Design the closure for a 150 mm relief opening in the top cover of a tap changer's oil compartment: it stays tight at 0.6 bar in service, with oil at up to 90 °C beneath it, and gives way when an internal arc drives the pressure up, before the twelve M8 screws that hold the compartment's bottom fail. The cover offers a flat face around the opening, an O-ring of 3 mm cord in a groove from 163 to 171 mm diameter, and eight M6 threads evenly spaced on a 188 mm circle. We need 300 a year, made in small lots.

One plate can be both lid and weak point. It is a 204 mm disc of 6061-T6, 7.94 mm thick, with eight 6.6 mm holes for the M6 screws. Outside the opening it keeps its full thickness, so it stays flat over the O-ring.

A ring groove from 136 to 150 mm diameter is milled from the oil side and leaves a web of 0.6 mm. When the web tears, a 136 mm disc comes free and opens most of the hole.

In service the web bends across its 7 mm width. The load on the whole 150 mm opening at 0.6 bar gives 0.06 x 150 / 4 x 3.5 x 6 / 0.6² = 131 MPa, well under the alloy's yield of about 276 MPa. Past yield the web stretches before it tears, so this sum doesn't give the bursting pressure. It may lie too high to protect the bottom's screws, and must be found by test before release. The web's thickness is the size to correct.

CAD program (OpenSCAD, mm):

```openscad
// Bursting cap. The web over the ring groove tears in an internal fault.

$fn = 256;
eps = 0.01;

function around(count, first = 0) = [for (k = [0 : count - 1]) first + 360 / count * k];

BURST_BOLT_R = 94;
BURST_BOLTS = around(8, 15);
BURST_BOLT_D = 6.6;
BURST_T = 7.94;
BURST_D = 204;
GROOVE_OUTER = 150;
GROOVE_BORE = 136;
WEB_T = 0.6;

module tube(outer, bore, z0, z1) {
    translate([0, 0, z0])
        linear_extrude(z1 - z0)
            difference() {
                circle(d = outer);
                circle(d = bore);
            }
}

difference() {
    cylinder(d = BURST_D, h = BURST_T);

    tube(GROOVE_OUTER, GROOVE_BORE, -eps, BURST_T - WEB_T);

    for (a = BURST_BOLTS)
        rotate([0, 0, a])
            translate([BURST_BOLT_R, 0, -eps])
                cylinder(d = BURST_BOLT_D, h = BURST_T + 2 * eps, $fn = 96);
}
```
